On a glue robot the syringe is gripped high up, so its needle needs steadying near the tip. The syringe hangs in front of a flat bracket, with its axis 28 mm from the bracket's front face. The bracket is 6 mm thick and 24 mm wide at its lower end, which has one M3 thread in the middle of its thickness. Take heights from that end. The needle's hub has a 60° cone that is 8 mm wide at 0.6 mm below it, and the hub is 5 mm across where the cone ends. The tip is 20 mm below, and nothing else may hang lower than 8 mm, or it would hit the work's fence. The syringe is dropped in from above, half blind. Reckon with 10 N sideways at the hub. With two per robot, that's 600 a year.

A funnel solves both the blind loading and the steadying. Its mouth is 11 mm wide and narrows at 60° to a 6.2 mm hole, so it catches the needle, guides it down and then seats the hub's cone.

The part is a small arm, 10 mm wide and 5 mm thick, with a 13 mm eye round the funnel. I mill it from 6061-T6, since funnel and step are cut from the same side, then tumble it.

One screw alone would let the arm swing. So its top has a step, 2 mm high, that bears on the bracket's front face while the thinner end lies under the bracket. Behind the step 3 mm is left. There 10 N sideways gives 10 × 28 = 280 N mm on 50 mm³, about 6 MPa. The underside is 3 mm below the bracket, well short of the fence. Radii of 7 mm blend arm and eye.

CAD program (build123d, mm):

```python
"""Needle tongue. Its funnel leads the needle in and seats the hub; its step bears on the bracket's face, so that it can't turn on its screw.
The origin is on the syringe's axis in the funnel's mouth, 2 mm above the bracket's lower end; z points up, y toward the bracket."""

import math
from build123d import *

CLEARANCE = {2.5: 2.9, 3: 3.4, 4: 4.5, 5: 5.5, 6: 6.6}  # ISO 273, medium
HOLDER_T = 6
SYRINGE_OUT = 28
TONGUE_T, TONGUE_W, TONGUE_STEP, TONGUE_EYE, TONGUE_HOLE, FUNNEL_D, FUNNEL_ANGLE = 5, 10, 2, 13, 6.2, 11, 60
FUNNEL_SLOPE = math.tan(math.radians(FUNNEL_ANGLE / 2))
HIGH = (Align.CENTER, Align.CENTER, Align.MAX)


def area(x0, x1, y0, y1, r=0, mode=Mode.ADD):
    with Locations(((x0 + x1) / 2, (y0 + y1) / 2)):
        if r:
            RectangleRounded(abs(x1 - x0), abs(y1 - y0), r, mode=mode)
        else:
            Rectangle(abs(x1 - x0), abs(y1 - y0), mode=mode)


def circles(points, d, mode=Mode.ADD):
    with Locations(*points):
        Circle(d / 2, mode=mode)


def holes(points, d):
    circles(points, d, Mode.SUBTRACT)


def block(x0, x1, y0, y1, z0, z1, mode=Mode.ADD):
    with Locations(((x0 + x1) / 2, (y0 + y1) / 2, (z0 + z1) / 2)):
        Box(abs(x1 - x0), abs(y1 - y0), abs(z1 - z0), mode=mode)


with BuildPart() as tongue:
    with BuildSketch() as outline:
        area(-TONGUE_W / 2, TONGUE_W / 2, 0, SYRINGE_OUT + HOLDER_T)
        Circle(TONGUE_EYE / 2)
        fillet([v for v in outline.vertices() if abs(abs(v.X) - TONGUE_W / 2) < 0.01 and v.Y < SYRINGE_OUT], 7)
        holes([(0, 0)], TONGUE_HOLE)
        holes([(0, SYRINGE_OUT + HOLDER_T / 2)], CLEARANCE[3])
    extrude(amount=-TONGUE_T)
    block(-TONGUE_W, TONGUE_W, SYRINGE_OUT, SYRINGE_OUT + HOLDER_T, -TONGUE_STEP, 0, Mode.SUBTRACT)
    Cone(TONGUE_HOLE / 2, FUNNEL_D / 2, (FUNNEL_D - TONGUE_HOLE) / 2 / FUNNEL_SLOPE, align=HIGH, mode=Mode.SUBTRACT)

result = tongue.part
```
